When a folding table is carried or dragged, its inner leg frame must not drift toward the middle. Design a catch that stops it, snaps in by itself as the table opens, and lets go at a thumb's push of under 10 N from below.

Datum: the underside of the table's centre rail, at its centre line. The rail reaches from x = -40 to 40 and has two pilots for 4 mm screws at x = ±12.

The frame's upper bar runs across the catch. It is 40 x 26 mm with edges rounded to 3 mm, and its centre is at x = -163.5, 60 mm down. Its 40 mm side stands at 61° to the floor, with the top leaning away from the middle. To fold the table, the bar first moves about 15 mm toward the middle to come free, then goes on under the whole catch to the far side of the rail.

The slats' undersides are 8 mm above the datum. It will be rained on. Quantity: 1,500 a year.

One bent strip does the whole job without a pivot that could seize. It is hard 301 stainless, 20 x 1.2 mm, laser cut and bent three times on the brake with 5 mm inside bends.

Two 4.5 mm holes fix the flat end to the rail. From x = -35 the strip slopes down at 24°, then turns up in an 18 mm step behind the bar, with 1 mm of play. The bar pushes at 29°, close to the line of the slope, so most of a knock runs along the strip.

The tail lies over the bar and goes on to x = -220, where a thumb can reach it. The strip is bent 2° further than it sits, so the step must rise 18 mm from its free place: 4 mm for that bend and 14 mm to clear the bar. The step is 114 mm from the bend and the tail's end 185 mm. As the strip curves, the step rises only 0.45 times as far as the end, which is then deflected 40 mm. By 3EIδ/L³ that takes about 10.4 N, just over the limit of 10 N. Before it is made, the strip must be narrowed from 20 to 16 mm, which brings the push to about 8.3 N, to be tested. The stress is near 400 MPa at either width, low for hard spring strip.

CAD program (CadQuery, mm):

```python
"""Spring catch."""

from math import cos, radians, sin
import cadquery as cq

TOP_T = 28
HEIGHT = 750
UNDER_Z = HEIGHT - TOP_T
EASE = 3
RAIL_W, RAIL_T = 40, 26
UPPER_X, UPPER_Z, UPPER_LEAN = 163.5, 662, 61
RAIL_SCREW_X = 12
CATCH_W, CATCH_T, CATCH_R = 20, 1.2, 5  # spring strip and its bends
CATCH_ROOT, CATCH_KNEE, CATCH_TAIL = 22, -35, -220  # x of its fixed end, its first bend and its thumb end
CATCH_STEP, CATCH_PLAY = 18, 1  # the step that drops behind the catch rail
SCREW_HOLE = 4.5


def polar(length, angle):
    return cq.Vector(length * cos(radians(angle)), length * sin(radians(angle)))


def catch_path():
    """Middle of the strip in side view, from under the centre rail: a strut, a step behind the catch rail, a tail that lies on it."""
    edge = cq.Vector(-UPPER_X, UPPER_Z - UNDER_Z) + polar(RAIL_W / 2 - EASE, 180 - UPPER_LEAN) + polar(RAIL_T / 2 - EASE, 90 - UPPER_LEAN)
    rise = EASE + CATCH_T / 2
    step = edge + cq.Vector((rise + CATCH_PLAY - rise * cos(radians(UPPER_LEAN))) / sin(radians(UPPER_LEAN)), rise)
    return [
        cq.Vector(CATCH_ROOT, -CATCH_T / 2),
        cq.Vector(CATCH_KNEE, -CATCH_T / 2),
        step + polar(CATCH_STEP, -UPPER_LEAN),
        step,
        cq.Vector(CATCH_TAIL, step.y),
    ]


def strip_side(path, distance):
    """Corners of the line that runs at a distance to the left of the path."""
    runs = [(b - a).normalized() for a, b in zip(path, path[1:])]
    normals = [cq.Vector(-run.y, run.x) for run in runs]
    return [
        p + (m + n) * (distance / (1 + m.dot(n)))
        for p, m, n in zip(path, normals[:1] + normals, normals + normals[-1:])
    ]


path = catch_path()
left = strip_side(path, CATCH_T / 2)
right = strip_side(path, -CATCH_T / 2)

catch = (
    cq.Workplane("XZ")
    .polyline([(p.x, p.y) for p in left + right[::-1]])
    .close()
    .extrude(CATCH_W / 2, both=True)
)

# the strip bends left, right, left
inside = [left[1], right[2], left[3]]
outside = [right[1], left[2], right[3]]
for corners, radius in ((inside, CATCH_R), (outside, CATCH_R + CATCH_T)):
    for p in corners:
        catch = catch.edges(cq.selectors.NearestToPointSelector((p.x, 0, p.y))).fillet(radius)

catch = catch.edges("|Z").fillet(CATCH_R)

screw_holes = (
    cq.Workplane("XY")
    .rarray(2 * RAIL_SCREW_X, 1, 2, 1)
    .circle(SCREW_HOLE / 2)
    .extrude(-2 * CATCH_T)
)

result = catch.cut(screw_holes)
```
